The user of a crimping tool sets its release point by turning a small shaft and locking it again. This part turns the shaft and holds it. The shaft is 5.9 mm in diameter with a flat 2.4 mm from its axis. Three M2.5 threaded holes lie in the plate under the part, 7.2 mm from that axis and 45° apart; one screw, with a 5 mm head, goes into any of them. The settings should be no more than 15° apart over at least 140°. The shaft tries to turn with 0.63 N·m, and the lock must not rely on friction. There is room for 20 mm across. Fifty thousand a year are wanted.

Locking by form means that the screw's shank stands in a notch. The notches are 2.6 mm wide for a 2.5 mm screw and centred on the holes' 7.2 mm circle. The torque puts only 0.63 N·m / 7.2 mm = 88 N on the shank.

Notches 15° apart would lie 1.9 mm apart on that circle and run into each other. I space seven of them at 34° and let the three holes do the rest. Because 34° and 45° don't match, the 21 combinations fall 11° to 12° apart over the middle 158°, and wider only at the two ends. Between notches, 1.6 mm of metal remains.

The wheel is 15 mm across and 1.5 mm thick, blanked from C45 strip, hardened and blackened. The notches are wider than the strip is thick, which spares the punches. Their outer corners are rounded to 0.7 mm. The D-shaped bore has 0.06 mm of play at the flat, so the wheel slips on by hand and turns with the shaft.

CAD program (CadQuery, mm):

```python
"""Wheel. The flat of the bore faces -x. The screw stands in the third notch."""

from math import hypot, sqrt
import cadquery as cq

PIN_D = 6
SHAFT_PLAY = 0.12
WHEEL_R, WHEEL_T, NOTCH_R, NOTCHES, NOTCH_STEP, TOOTH_R = 7.5, 1.5, 1.3, 7, 34, 0.7
LOCK_R = 7.2
LOCK_ANGLE = 56
THROW_ANGLE = -20
SHAFT_FLAT = 2.4

wheel = (
    cq.Workplane("XY")
    .circle(WHEEL_R)
    .extrude(WHEEL_T)
    .polarArray(LOCK_R, LOCK_ANGLE - 2 * NOTCH_STEP - THROW_ANGLE, NOTCH_STEP, NOTCHES, fill=False)
    .circle(NOTCH_R)
    .cutBlind(WHEEL_T)
    .edges("|Z")
    .filter(lambda e: hypot(e.Center().x, e.Center().y) > WHEEL_R - 0.01)
    .fillet(TOOTH_R)
)

flat_x = -SHAFT_FLAT - SHAFT_PLAY / 2
flat_y = sqrt((PIN_D / 2) ** 2 - flat_x**2)
bore = (
    cq.Workplane("XY")
    .moveTo(flat_x, -flat_y)
    .threePointArc((PIN_D / 2, 0), (flat_x, flat_y))
    .close()
    .extrude(WHEEL_T)
)

result = wheel.cut(bore)
```
